In a hand-shifted gearbox, one sliding gear selects first or reverse. It turns with its shaft and is engaged at rest, sometimes tooth against tooth.

Datum: left face of the first-gear wheel; right is positive, in mm.

- Shaft: involute spline, module 1.25, 27 teeth, tip diameter 36.25.
- First wheel: 59 teeth, module 3, from 0 to 18, 120 from the shaft's axis. Its teeth are bevelled at 45 degrees on the left end, to a ridge 0.6 wide.
- Reverse idler: 17 teeth, module 3, from -40 to -22, 57 from the axis. Its teeth are bevelled likewise on the right end.
- Ratio in first: 59/21. Neutral lies midway.
- End stops on the shaft at -40 and 40.1.
- Fork: 10 thick, with a gap 45 wide, its middle at 27.2 in first gear.
- Torque: up to 49 Nm, plus shocks.
- Oil bath. 200 a year.

The ratio fixes 21 teeth of module 3. An 18 mm face fits between the two mates in neutral with 2 mm free on each side. Both faces are entry sides, so every tooth is bevelled at both ends to a ridge 0.6 mm wide, like those of its mates, and mostly finds a gap instead of butting. Two ridges can still meet: on the line of centres over 1.2 mm of the 9.4 mm pitch, but beside it, where they slant and cross, over 2.6 to 3 mm. That is about three shifts in ten; then the clutch is touched to turn the shaft a little, and the lever is moved again.

Those bevels leave about 14 mm of full flank at the pitch line. At 49 Nm the tooth force is 49/0.0315 = 1.6 kN, which is modest; the knocks of shifting decide the material. I take 16MnCr5, turned, broached, hobbed and case-hardened.

The body is 40 mm long, so the shaft's stops end its travel exactly in gear. The fork's groove is 10.4 mm wide and 44 mm in diameter. Its collars are 53 mm: wide enough to overlap the fork by 4 mm a side, yet 2 mm clear of the first wheel's tips when they slide beneath it. Under the groove 3.8 mm of wall remains over the spline.

The part in CadQuery (millimetres):

```python
"""Low slider."""

from math import acos, cos, degrees, pi, radians, sin, tan
import cadquery as cq

SIDES = (-1, 1)  # left, right


def polar(r, angle, about=(0, 0)):
    return (about[0] + r * cos(radians(angle)), about[1] + r * sin(radians(angle)))


def turned(points):
    """Revolves a profile of (radius, z)."""
    return cq.Workplane("XZ").polyline(points).close().revolve(360, (0, 0), (0, 1))


BACKLASH = 0.2


def gear_outline(module, teeth):
    """Involute teeth of 20 degrees, one of them on +x."""
    pitch = module * teeth / 2
    base, tip, root = pitch * cos(radians(20)), pitch + module, pitch - 1.25 * module
    involute = lambda r: tan(acos(min(base / r, 1))) - acos(min(base / r, 1))
    half = lambda r: degrees((pi * module / 2 - BACKLASH) / (2 * pitch) + involute(pitch) - involute(r))
    foot = max(base, root)
    heel = half(foot)
    flank = [foot + (tip - foot) * f for f in (0, 0.1, 0.35, 0.65, 1)]
    step = 360 / teeth
    profile = cq.Workplane("XY").moveTo(*polar(root, -heel))
    for k in range(teeth):
        a = k * step
        profile = (
            profile.lineTo(*polar(foot, a - heel))
            .spline([polar(r, a - half(r)) for r in flank[1:]], includeCurrent=True)
            .threePointArc(polar(tip, a), polar(tip, a + half(tip)))
            .spline([polar(r, a + half(r)) for r in flank[-2::-1]], includeCurrent=True)
            .lineTo(*polar(root, a + heel))
            .threePointArc(polar(root, a + step / 2), polar(root, a + step - heel))
        )
    return profile.close()


ROOF_RIDGE, ROOF_DEPTH, ROOF_INSET = 0.6, 2.9, 1.9  # the pointed end of a tooth that slides into mesh


def pointed_teeth(body, module, teeth, z, way):
    """Bevels both flanks of each tooth at 45 degrees, on the face at z that looks along way."""
    foot, tip, aside = module * teeth / 2 - ROOF_INSET, module * (teeth / 2 + 1.5), ROOF_RIDGE / 2 + ROOF_DEPTH
    over, point = ROOF_DEPTH + 0.1, z - way * ROOF_DEPTH
    top = point + way * over
    start = cq.Workplane("YZ", origin=(foot, 0, 0))
    vee = start.polyline([(0, point), (over, top), (-over, top)]).close().extrude(tip - foot)
    half_cone = (
        cq.Workplane("YZ", origin=(foot, 0, 0))
        .polyline([(0, point), (over, top), (0, top)])
        .close()
        .revolve(180, (0, 0), (0, 1))
    )
    bevel = vee.union(half_cone)
    gap = bevel.translate((0, aside, 0)).union(
        bevel.translate((0, -aside, 0)).rotate((0, 0, 0), (0, 0, 1), 360 / teeth)
    )
    gaps = [gap.val().rotate(cq.Vector(0, 0, 0), cq.Vector(0, 0, 1), k * 360 / teeth) for k in range(teeth)]
    return body.cut(cq.Workplane("XY").newObject(gaps))


MODULE = 3
FACE = 18
FIRST = (21, 59)
NECK_D = 44
SPLINE = (1.25, 27)
SPLINE_BORE = 32
LOW_NECK = (22, 32.4)
LOW_LENGTH = 40


def spline_outline():
    """The broach's section, for a sliding fit on the flanks."""
    flank = [(15.8, 1.22), (16.9, 0.95), (18.2, 0.42)]
    return [polar(r, k * 360 / SPLINE[1] + s * degrees(half / r)) for k in range(SPLINE[1]) for s in SIDES for r, half in flank[::-s]]


def splined_bore(body, length):
    r = SPLINE_BORE / 2
    bore = turned([(0, 0), (r + 0.5, 0), (r, 0.5), (r, length - 0.5), (r + 0.5, length), (0, length)])
    broach = cq.Workplane("XY").polyline(spline_outline()).close().extrude(length)
    return body.cut(bore).cut(broach)


a, b = LOW_NECK
gear = gear_outline(MODULE, FIRST[0]).extrude(FACE)
gear = pointed_teeth(gear, MODULE, FIRST[0], 0, -1)
gear = pointed_teeth(gear, MODULE, FIRST[0], FACE, 1)
gear = gear.union(
    turned(
        [
            (0, FACE),
            (53 / 2, FACE),
            (53 / 2, a),
            (NECK_D / 2, a),
            (NECK_D / 2, b),
            (53 / 2, b),
            (53 / 2, LOW_LENGTH - 0.5),
            (53 / 2 - 0.5, LOW_LENGTH),
            (0, LOW_LENGTH),
        ]
    )
)
result = splined_bore(gear, LOW_LENGTH)
```
